A coil spring on a rotating steering shaft needs a firm end stop next to a ball bearing. Measured outward from a shoulder on the shaft, where the diameter drops from 27.9 to 25 mm, the bearing's inner ring begins at 3 mm. That ring is about 33.6 mm in outside diameter; the bearing's outer ring stands still. The spring, 30 mm inside and 36 mm outside, pushes outward with 112 N, rising to 174 N when the brake is applied, and its end lies level with the shoulder. The housing around is bored to 52 mm. The parts run in splash oil, and 600 are needed a year.

The spring is wider than the ring that may carry it, so the part has to be stepped. A flange of 38 mm, 2 mm thick, takes the whole end of the spring with 1 mm to spare all round. A nose of 33 mm, 1 mm long, then bears on the turning inner ring only and holds the flange 1 mm away from the fixed parts of the bearing.

Together they fill the 3 mm between shoulder and bearing. The bore of 25.25 mm slides over the 25 mm journal but cannot pass the shoulder. At 174 N strength is no issue; C45 gives a hard enough face for the spring. The part is turned from bar and parted off.

CAD program (build123d, mm):

```python
"""Spring seat."""

from build123d import *

def outline(*corners):
    """A polygon; a corner's third number is its radius."""
    with BuildSketch(mode=Mode.PRIVATE) as sketch:
        points = [corner[:2] for corner in corners]
        clockwise = sum(a[0] * b[1] - a[1] * b[0] for a, b in zip(points, points[1:] + points[:1])) < 0
        Polygon(*points[::-1 if clockwise else 1], align=None)
        for u, v, *radius in corners:
            if radius and radius[0]:
                fillet(sketch.vertices().sort_by_distance((u, v, 0))[0], radius[0])
    return sketch.sketch


def turned(*profile, mode=Mode.ADD):
    """Revolves a profile of (diameter, z) or (diameter, z, radius) about Z."""
    with BuildSketch(Plane.XZ) as sketch:
        add(outline(*((d / 2, *rest) for d, *rest in profile)))
    revolve(sketch.sketch, Axis.Z, mode=mode)


with BuildPart() as part:
    turned((25.25, 0), (38, 0), (38, 2), (33, 2), (33, 3), (25.25, 3))

result = part.part
```
